This cover rounds off one upright corner of a parking robot's steel body, where people and cars may brush against it. Two steel faces meet there at right angles: seen from outside, the side of an arm on the left and the robot's back on the right. The edge itself is cut away from about 150 mm on either side. The arm's face has M5 threads 195 mm from the other face, and the back has them 190 and 490 mm from the arm's face, all at 360 and 835 mm above the floor. A curved strip lamp, 52 mm high, sits at the corner at a height of 744 mm; its back has a radius of 140 mm and a 16 mm threaded neck on the diagonal. The cover must stay between 332 and 880 mm in height, and end 519 mm along the back, where a hood begins. Air is -20 to +40 °C. Forty a year.

A rounded shell of this size at 40 a year suits vacuum-forming: one simple tool, then routing and drilling. It is 5 mm ABS, which takes knocks. The sheet is formed corner first, so both flanks and the shallow steps across the corner draw off the tool along the diagonal.

The corner's radius changes with height. Between 560 and 776 mm it is 140 mm, so the lamp lies flat on it. Above and below, the radius tightens to 115, and the fuller corner stands proud of the lamp's band. Along the back and round the corner, the top edge draws back in a small curve toward the deck; along the arm it stays flat.

Both flanks lie directly on the steel. Six 6.6 mm holes over M5 screws leave 0.8 mm of play all round, for fitting and for most of the plastic's movement in heat and cold. A 16.5 mm hole passes the lamp's neck. Along the arm the edge sweeps out to a rounded point.

CAD program (CadQuery, mm):

```python
"""Corner cover mirrored: drawn for the opposite hand, then mirrored at the end. The floor is z = 0, the arm's steel face y = 0 and the back's steel face x = 5."""

import math

import cadquery as cq

DECK_Z = 880
TOWER_Y = 520


def grid(us, vs):
    return [(u, v) for u in us for v in vs]


CORNER_T = 5
CORNER_ROWS = [(300, 135, 0), (535, 115, 0), (560, 140, 0), (776, 140, 0), (801, 115, 0), (856, 115, 0), (866, 116, 1), (874, 118, 3), (890, 126, 10)]  # z, corner radius, set-back in x only
CORNER_TRIM = [(-400, 320), (-400, 892), (197, 892), (311, 716, 30), (184, 376, 10), (260, 346, 4), (255, 320)]  # seen along the diagonal
CORNER_Z, CORNER_END = 332, TOWER_Y - 1
LAMP_Z = 744
LAMP_R = 140
CORNER_SIDE_SCREWS, CORNER_BACK_SCREWS = [(200, 360), (200, 835)], grid((190, 490), (360, 835))


def outline(points):
    """A closed sketch through (u, v) or (u, v, corner radius)."""
    corners = [p[:2] for p in points]
    sketch = cq.Sketch().polygon([*corners, corners[0]])
    for u, v, radius in (p for p in points if len(p) > 2):
        sketch = sketch.reset().vertices(cq.selectors.NearestToPointSelector((u, v, 0))).fillet(radius)
    return sketch.reset()


LAMP_PLACE = cq.Plane((LAMP_R, LAMP_R - CORNER_T, LAMP_Z), (0, 0, 1), (-1, -1, 0))
LAMP_NECK = 16
CORNER_VIEW = cq.Plane((0, 0, 0), (1, -1, 0), (-1, -1, 0))


def corner_body(inset):
    """The corner cover's outer face, or the face this far inside it."""
    sections = []
    for z, radius, back in CORNER_ROWS:
        x, y = back + inset, inset - CORNER_T
        r = radius - inset
        m = r * (1 - math.sqrt(0.5))
        sections.append(
            cq.Workplane("XY", origin=(0, 0, z - 0.07 * inset * min(back, 4)))
            .moveTo(x + r, y)
            .lineTo(600, y)
            .lineTo(x, 600)
            .lineTo(x, y + r)
            .threePointArc((x + m, y + m), (x + r, y))
            .close()
            .val()
        )
    return cq.Workplane(obj=cq.Solid.makeLoft(sections, True))


def make_corner_cover():
    trim = cq.Workplane(CORNER_VIEW).placeSketch(outline(CORNER_TRIM)).extrude(TOWER_Y, both=True)
    room = (
        cq.Workplane("XY", origin=(0, 0, CORNER_Z))
        .polyline([(-20, -20), (CORNER_END + 20, -20), (-20, CORNER_END + 20)])
        .close()
        .extrude(DECK_Z - CORNER_Z)
    )
    lamp_hole = cq.Workplane(LAMP_PLACE).workplane(offset=LAMP_R + 1).circle((LAMP_NECK + 0.5) / 2).extrude(-CORNER_T - 2)
    side_holes = cq.Workplane("XZ", origin=(0, -CORNER_T, 0)).pushPoints(CORNER_SIDE_SCREWS).circle(6.6 / 2).extrude(-CORNER_T)
    back_holes = cq.Workplane("YZ", origin=(CORNER_T, 0, 0)).pushPoints(CORNER_BACK_SCREWS).circle(6.6 / 2).extrude(-CORNER_T)
    return (
        corner_body(0)
        .cut(corner_body(CORNER_T))
        .intersect(trim)
        .intersect(room)
        .cut(lamp_hole)
        .cut(side_holes)
        .cut(back_holes)
    )


piece = make_corner_cover()

result = piece.mirror("XZ")
```
